A round hospital robot needs a rear half cover for its body, 200 a year, wiped with disinfectant; heights are from the floor, angles from dead ahead toward the robot's left. The front half, 360 mm across and 932 tall at the shoulder, meets it at 90 and 270 degrees with M3 threads 4 degrees behind each seam at 370, 610 and 850; the frame has an M4 thread at 180 degrees, 874; the base, 453 across with its top edge rounded by 22, slides out rearward below 202. Through it pass a neck 150 by 120, a filler with its grommet (69 hole, radius 135, 151 degrees), 22 mm handle posts (135 and 225 degrees, 880), a lamp pan 125 by 439 centred at 642, 16 mm sensors (120 and 240 degrees, 780), a mist unit 196 wide from 257 to 401, and a hand for the drain cock, out to 145 right, below 293; the door, which covers all but the cock's corner, needs 6 mm inserts at 139 and 221 degrees, 312 and 392.

One skin covers shoulder, drum and skirt, so no seam crosses the back. At 200 a year it is vacuum formed from ABS, and a router cuts the larger openings from the rear or from above. The deep half round stretches the sheet to about twice its area, so the sheet must be 5 mm thick to leave a wall of 2.5 on average.

The drum keeps the front half's 180 mm radius. Below 294 it flares to about 223 to meet the base, with an 80 mm hollow and a 40 mm round. Behind the sides its edge stops at 203, 1 mm above the level of the base's top, so the base can slide out; a gap of about 6 mm stays open over the base's rounded edge. The shoulder rises about 5 mm toward the neck, so drips run outward.

The lamp window is 128 by 442 mm and leaves 1.5 round the pan. The doorway is 220 wide, from 244 to 405, and one lower corner reaches out to 145 for the drain cock. The handle's openings are 26 by 24, since its slanting posts enter straight from behind. They don't touch the cover, so it carries none of the handle's load.

The part in CadQuery (millimetres):

```python
"""Rear shell. z is the height above the floor; the front is -y, and +x is the robot's left."""

import math
import cadquery as cq

WALL = 2.5  # all formed shells
ROUTER_R = 3  # corners that the trimming cutter leaves
SEAM = 0.3  # the gap where two shells meet
TRIM = 10  # how far below the shoulder the neck's cut starts
BASE_TOP = 202
BODY_R, SHOULDER_Z, SHOULDER_RISE, SHOULDER_EDGE = 180, 932, 8, 10
SKIRT_R, SKIRT_Z, SKIRT_KNEE, SKIRT_TOP = 226, 196, 201, 270
SKIRT_ROUND, SKIRT_HOLLOW = 40, 80
SLOT_END = -30
REAR_SKIRT_Z = BASE_TOP + 1  # behind the sides, so that the rear half of the base slides out
RECESS_W = 128
REAR_RECESS_H, REAR_RECESS_Z = 442, 642  # it ends above the door
SENSOR_Z = 780
SENSOR_D = 16
SENSOR_ANGLES = (120, 240)
NECK_R = 75
NECK_FLAT = 60
HANDLE_Z = 880
CLEAR = {3: 3.4, 4: 4.5, 5: 5.5, 6: 6.6, 8: 9}
SIDES = (1, -1)  # the robot's left, then its right
DOORWAY_W = 220
DOORWAY_Z = 244
DOORWAY_TOP = 405
DOOR_CORNER = 11
COCK_WINDOW, COCK_WINDOW_TOP = (81, 145), 293  # a corner of the doorway that the door leaves open: from and to, across
DOOR_SCREW_ANGLE, DOOR_SCREW_Z, DOOR_NUT_HOLE = 41, (312, 392), 6
REAR_SHELL_SCREW = 874
STRIP_Z = 610
STRIP_SCREW = (4, 240)
HANDLE_WAY, HANDLE_WAY_X = (26, 24, 8), 124.5  # in the rear shell
NECK_GAP = 2
FILLER_R, FILLER_ANGLE = 135, 151  # beside the neck's corner: its cap is 38 from the lamp on the neck's rear face
FILLER_HOLE = 69


def sin(degrees):
    return math.sin(math.radians(degrees))


def cos(degrees):
    return math.cos(math.radians(degrees))


def polar(radius, angle, centre=(0, 0)):
    return (centre[0] + radius * sin(angle), centre[1] - radius * cos(angle))


def facing(angle, distance, z):
    """An upright plane that faces outward at that angle: x across, y up."""
    return cq.Plane(
        origin=(*polar(distance, angle), z),
        xDir=(cos(angle), sin(angle), 0),
        normal=(sin(angle), -cos(angle), 0),
    )


def outline(points, radii):
    """A polygon with some of its corners rounded: radii maps a corner's number to its radius."""
    sketch = cq.Sketch().polygon([*points, points[0]])
    for number, radius in radii.items():
        corner = cq.selectors.NearestToPointSelector((*points[number], 0))
        sketch = sketch.reset().vertices(corner).fillet(radius)
    return sketch.reset()


def beside(points, distance):
    """The line that runs that far to the left of a line of points."""
    ways = [(cq.Vector(*b) - cq.Vector(*a)).normalized() for a, b in zip(points, points[1:])]
    lefts = [cq.Vector(-way.y, way.x) for way in ways]
    spots = [
        cq.Vector(*point) + (a + b) * (distance / (1 + a.dot(b)))
        for point, a, b in zip(points, lefts[:1] + lefts, lefts + lefts[-1:])
    ]
    return [(spot.x, spot.y) for spot in spots]


STRIP_HEIGHTS = (-STRIP_SCREW[1], 0, STRIP_SCREW[1])
STRIP_SCREWS = [facing(side * (90 + STRIP_SCREW[0]), BODY_R, STRIP_Z + up) for side in SIDES for up in STRIP_HEIGHTS]
FILLER_AT = polar(FILLER_R, FILLER_ANGLE)
DOOR_SCREWS = [facing(180 + side * DOOR_SCREW_ANGLE, BODY_R, z) for side in SIDES for z in DOOR_SCREW_Z]


def form(points, radii, wall):
    """A round form, wall inside the outer face. Its line runs upward; a negative radius is a hollow."""
    line = [(r if given[0] else 0, z) for given, (r, z) in zip(points, beside(points, wall))]
    profile = outline(line, {k: abs(r - wall) for k, r in radii.items()})
    return cq.Workplane("XZ").placeSketch(profile).revolve(360, (0, 0, 0), (0, 1, 0))


def drum_form(wall):
    low = SKIRT_Z - 22
    points = [(0, low - 20), (SKIRT_R, low), (SKIRT_R, SKIRT_KNEE), (BODY_R, SKIRT_TOP), (BODY_R, SHOULDER_Z), (0, SHOULDER_Z + SHOULDER_RISE)]
    return form(points, {1: 8, 2: SKIRT_ROUND, 3: -SKIRT_HOLLOW, 4: SHOULDER_EDGE}, wall)


def neck_opening():
    """The opening in the shoulder."""
    return (
        cq.Sketch()
        .circle(NECK_R + NECK_GAP)
        .rect(3 * NECK_R, 2 * (NECK_FLAT + NECK_GAP), mode="i")
        .vertices(">Y or <Y")
        .fillet(2 * ROUTER_R)
        .reset()
    )


def window(width, height, radius=ROUTER_R, centres=((0, 0),)):
    return cq.Sketch().push(list(centres)).rect(width, height).reset().vertices().fillet(radius).reset()


def rear_openings():
    """In the rear shell: for the handle's posts, and the doorway, whose corner bares the drain cock's lever and outlet."""
    ways = window(*HANDLE_WAY, centres=[(side * HANDLE_WAY_X, 0) for side in SIDES])
    x, cock = DOORWAY_W / 2, COCK_WINDOW[1]
    points = [(-x, DOORWAY_Z), (cock, DOORWAY_Z), (cock, COCK_WINDOW_TOP), (x, COCK_WINDOW_TOP), (x, DOORWAY_TOP), (-x, DOORWAY_TOP)]
    doorway = outline(points, dict.fromkeys(range(6), DOOR_CORNER))
    return [
        cq.Workplane(facing(180, 60, HANDLE_Z)).placeSketch(ways).extrude(150),
        cq.Workplane(facing(180, 60, 0)).placeSketch(doorway).extrude(150),
    ]


def drill(plane, diameter, depth=8):
    return cq.Workplane(plane).circle(diameter / 2).extrude(depth, both=True)


rear_half = cq.Workplane(origin=(0, SEAM / 2, SKIRT_Z)).box(600, 300, 800, centered=(True, False, False))
part = drum_form(0).cut(drum_form(WALL)).intersect(rear_half)
part = part.cut(
    cq.Workplane(origin=(0, -SLOT_END, REAR_SKIRT_Z - 100)).box(600, 300, 100, centered=(True, False, False))
)
part = part.cut(
    cq.Workplane(facing(180, 150, REAR_RECESS_Z)).placeSketch(window(RECESS_W, REAR_RECESS_H)).extrude(50)
)
part = part.cut(cq.Workplane(origin=(0, 0, SHOULDER_Z - TRIM)).placeSketch(neck_opening()).extrude(30))
part = part.cut(drill(cq.Plane(origin=(*FILLER_AT, SHOULDER_Z)), FILLER_HOLE, 10))
for opening in rear_openings():
    part = part.cut(opening)
part = part.cut(drill(facing(180, BODY_R, REAR_SHELL_SCREW), CLEAR[4]))
for angle in SENSOR_ANGLES:
    part = part.cut(drill(facing(angle, BODY_R, SENSOR_Z), SENSOR_D + 0.5))
for plane in STRIP_SCREWS:
    part = part.cut(drill(plane, CLEAR[3]))
for plane in DOOR_SCREWS:
    part = part.cut(drill(plane, DOOR_NUT_HOLE))

result = part
```
